- The tension link of a hand-operated lock on a folding drone arm.
- Datum: axis of the anchor pin that one end slides through. Its hole is 4.2 mm.
- Behind that pin, from 2.6 mm, come 9 mm of spring washers with 4.3 mm holes and a 5 mm high M4 locknut.
- In front, 36.4 mm from the datum, an 8 mm cross pin with an M4 thread through it carries the cam lever.
- Between them the rod lies in a slot that widens from 7.7 to 8.4 mm between 15 and 22 mm, then is 5 mm wide.
- Unlocked, it swings 36° with the anchor pin and must rest against a stop 12 to 17 mm from the datum, set for a surface 3 mm from the rod's axis.
- Pull: 1.9 kN, set by turning the rod with a spanner.
- Rain and fertiliser; 120,000 a year.

A thin rod with two threads and a spanner grip, 120,000 times a year, suits cold heading. The hexagon is formed in the die and the threads are rolled, with almost no scrap. The steel is 304, passivated against fertiliser.

M4 fits both neighbours. At 1.9 kN its 8.8 mm² stress area carries 216 MPa, moderate for work-hardened stainless.

The rod is 56.5 mm long: 17.5 mm behind the anchor for washers and nut, the rest to reach into the cross pin, where it ends 1.4 mm short of the far side. Each thread is 9 mm long, and 6.5 mm of it engages in the pin.

The hexagon is 6 mm across flats and runs from 9 to 21 mm in front of the anchor. It takes the spanner that sets the pull, and rests on the stop when the rod swings out. The setting may leave a corner there instead of a flat: it stands 3.46 mm from the axis, not 3 mm, and ends the swing up to 2.2° early. The open lever then lies 36.4 × (sin 36° − sin 33.8°) = 1.1 mm nearer the folding arm, which it clears by 2.2 mm at 36°, so the arm still passes. Its corners, 6.9 mm across, clear the wide slot, and it ends 1 mm before the narrow one.

The part in build123d (millimetres):

```python
"""Lock rod. Z runs forward from its tail end, which lies ROD_TAIL behind the anchor pin's axis."""

import math
from build123d import *

EAR_T = 7
LOCK_ANCHOR = 15
CAM_R, CAM_THROW, OVER_CENTRE = 8.5, 4.5, 12  # the cam stops past its centre; 90 N on the grip draw the rod with 1.9 kN
WEAR_T = 1.5
ROD_D = 4
ROD_AF = 6
ROD_TAIL = 17.5
ROD_END = 3
ROD_HEX = (26.5, 38.5)
UP = (Align.CENTER, Align.CENTER, Align.MIN)


def cos(angle):
    return math.cos(math.radians(angle))


ROD_SPAN = LOCK_ANCHOR + EAR_T + WEAR_T + CAM_R + CAM_THROW * cos(OVER_CENTRE)
ROD_L = ROD_TAIL + round(ROD_SPAN) + ROD_END

with BuildPart() as rod:
    Cylinder(ROD_D / 2, ROD_L, align=UP)
    chamfer(rod.edges().filter_by(GeomType.CIRCLE), 0.4)
    with BuildSketch(Plane.XY.offset(ROD_HEX[0])):
        RegularPolygon(ROD_AF / 2, 6, major_radius=False)  # for the spanner that sets the preload
    extrude(amount=ROD_HEX[1] - ROD_HEX[0])

result = rod.part
```
